A hollow teardrop fairing hangs on the outer guard rail of a multirotor. Design the support near its blunt end.

- Datum: the rail's axis. The rail is a painted aluminium tube, 32 mm across, and may not be drilled.
- At this place the fairing's inside is a round surface of 95.7 mm radius. Its centre line lies 15 mm from the rail's axis, on the side away from the fairing's crest. It closes toward the tail at 1.5°.
- The fairing's rim plane lies 7 mm from the rail's axis, toward the crest. The support may not show below it.
- A 4.2 x 16 mm tapping screw enters at the crest through a 1.5 mm washer and a 2 mm skin.
- The support must stay on the rail even if glue fails. Steel ties 7.9 x 0.3 mm are in stock.
- Outdoors, with vibration. 40 a year.

The part fills the space between a tube and a tapering round shell, with a curved slot through it, which is awkward to mill and easy to print. I choose sintered PA12.

It is a solid block, 20 mm along the rail and 50 mm wide. Its top copies the fairing's inside with 0.05 mm to spare, slope included, so the thin skin is backed over the whole width when the screw is tightened. Its foot stops at the rim plane, so the block doesn't show below it; only the steel tie does, where it rounds the rail.

The saddle under it fits the 32 mm rail with room for glue. For the case where glue fails, a slot 10.3 mm wide and 1.5 mm high passes through the block, over the rail. A steel tie threads through it and round the tube. Over the top of the rail, 3 mm of nylon lies between tie and tube, and the tie pulls on that bridge.

The screw reaches 12.5 mm into a 3.4 mm pilot hole, 15 mm deep and square to the fairing's surface. Without its point, about 9 mm of that bites.

CAD program (build123d, mm):

```python
"""Pod nose rib.

The origin lies at the fairing's nose, on its rim plane. The rail's axis runs along x at z = -7, and the crest is up.
"""

from build123d import *

UP = (Align.CENTER, Align.CENTER, Align.MIN)
DOWN = (Align.CENTER, Align.CENTER, Align.MAX)
GLUE = 0.05  # bond line
TAPPING_PILOT = 3.4
RAIL = (32, 1.5)
SKIN = 2
BAND_W = 7.9
BAND_T = 0.3
BAND_RISE = 3
POD_LINE, POD_LINE_R = [(-4, 0), (6, 78), (150, 99), (420, 92), (826, 34), (840, 0)], [56, 300, 1800, 22]  # along, radius
POD_RIM = 7
POD_SINK = 22
POD_RIBS = (200, 580)


def band(stock, play=0):
    """A band pulled tight round a tube that runs along x, and through the pad on top of it; with play, its slot."""
    inside = stock[0] - (0 if play else 0.2)
    with BuildPart() as part:
        with BuildSketch(Plane.YZ), Locations((0, BAND_RISE / 2)):
            SlotCenterToCenter(BAND_RISE, inside + 2 * (BAND_T + play), rotation=90)
            SlotCenterToCenter(BAND_RISE, inside, rotation=90, mode=Mode.SUBTRACT)
        extrude(amount=BAND_W / 2 + play, both=True)
    return part.part


def pod_body(wall):
    """The outer part of a teardrop, its rim on z = 0 and its nose at the origin; with wall, its inside."""
    with BuildLine() as line:
        FilletPolyline(*POD_LINE, radius=POD_LINE_R)
        if wall:
            offset(amount=wall, side=Side.RIGHT, closed=False)
    flank = line.wire()
    with BuildPart() as part:
        with BuildSketch(Plane.XY.offset(-POD_SINK)):
            with BuildLine():
                add(flank)
                Polyline(flank @ 1, ((flank @ 1).X, -10), ((flank @ 0).X, -10), flank @ 0)
            make_face()
            split(bisect_by=Plane((0, 0, 0), z_dir=(0, 1, 0)))
        revolve(axis=Axis((0, 0, -POD_SINK), (1, 0, 0)), revolution_arc=180)
        split(bisect_by=Plane.XY.offset(-2 * wall))
    return part.part


def pod_fixing(station):
    """The place of a screw on the pod's crest."""
    a, b = next((Vector(x, 0, r), Vector(u, 0, s)) for (x, r), (u, s) in zip(POD_LINE, POD_LINE[1:]) if x < station < u)
    return Plane(a + (b - a) * ((station - a.X) / (b - a).X) - Vector(0, 0, POD_SINK), b - a, (b - a).cross(Vector(0, 1, 0))).location


station = POD_RIBS[0]

slot = band(RAIL, 1.2)
with BuildPart() as part:
    with Locations((station, 0, 0)):
        Box(20, 50, 100, align=UP)
    add(pod_body(SKIN + GLUE), mode=Mode.INTERSECT)
    with Locations((station, 0, -POD_RIM)):
        Cylinder(RAIL[0] / 2 + GLUE, 30, rotation=(0, 90, 0), mode=Mode.SUBTRACT)
        add(slot, mode=Mode.SUBTRACT)
    with Locations(pod_fixing(station)):
        Cylinder(TAPPING_PILOT / 2, 17, align=DOWN, mode=Mode.SUBTRACT)

result = part.part
```
